An ultrasonic head's vibrating stack hangs by a flange between two O-rings inside a tubular housing. Your part closes the housing's lower end and presses the rings. Datum: the housing's end face, with heights up into the housing.

The housing is Ø31.75 outside, threaded M29 × 0.75 for 6.5. The flange's lower face lies at 6.6. The O-ring under it has 2 mm cord, sits round a Ø23.5 body and must be squeezed by 20%, the same on every head. Expect about 100 N back from it. The body runs down through your part and vibrates by some micrometres; touching it would spoil the resonance.

The whole head, 2.5 N, stands on your underside, on a stand's lip with a 26 mm hole in a 32 mm cup. Splashes reach it. Fit it with a simple key. Yearly need: 1,500.

The squeeze must not depend on the fitter's hand, so a collar bottoms on the housing's end face. The threaded part then stops at 5.0, which leaves the O-ring 6.6 − 5.0 = 1.6 mm, 20% off its 2 mm cord.

The collar is Ø31.75 × 2, flush with the housing, and bears on the stand's lip over a width of 2.6. The 24.6 bore clears the vibrating body by 0.55 all round.

It is turned from 6061 aluminium tube, the light choice for a hand-held head, and anodised against splashes. Behind the collar a relief, Ø27.8 × 1.2, lets the thread run out so that the collar seats flat. That leaves 3.8 of thread, about five turns, for only 100 N.

Two notches, 3 wide and 1 deep, are milled across the collar in one pass for the key. They add nothing to the outside diameter.

The part in build123d (millimetres):

```python
"""Retainer. Its collar seats on the housing's end at z = 0 and so sets the O-rings' squeeze; the notches take a key"""

from build123d import *

HOUSING_D = 31.75
COLLAR_T = 2
RETAINER_L = 5
RETAINER_THREAD = 29
RETAINER_BORE = 24.6
KEY_W = 3
KEY_DEEP = 1
BREAK = 0.3
UP = (Align.CENTER, Align.CENTER, Align.MIN)


def turned(*points):
    """A solid of revolution about z, from (diameter, z) corners."""
    with BuildPart() as part:
        with BuildSketch(Plane.XZ):
            Polygon(*[(d / 2, z) for d, z in points], align=None)
        revolve(axis=Axis.Z)
    return part.part


def rims(part, d, z):
    """The round edges of that diameter at that height."""
    return [e for e in part.edges().filter_by(GeomType.CIRCLE) if abs(e.radius - d / 2) < 1e-3 and abs(e.arc_center.Z - z) < 1e-3]


RETAINER_RELIEF_D, RETAINER_RELIEF_L = 27.8, 1.2

with BuildPart() as part:
    add(turned((RETAINER_BORE, -COLLAR_T), (HOUSING_D, -COLLAR_T), (HOUSING_D, 0), (RETAINER_RELIEF_D, 0), (RETAINER_RELIEF_D, RETAINER_RELIEF_L),
               (RETAINER_THREAD, RETAINER_RELIEF_L), (RETAINER_THREAD, RETAINER_L), (RETAINER_BORE, RETAINER_L)))
    chamfer(rims(part, HOUSING_D, -COLLAR_T) + rims(part, RETAINER_THREAD, RETAINER_L), BREAK)
    with Locations((0, 0, -COLLAR_T)):
        Box(HOUSING_D + 2, KEY_W, KEY_DEEP, align=UP, mode=Mode.SUBTRACT)

result = part.part
```
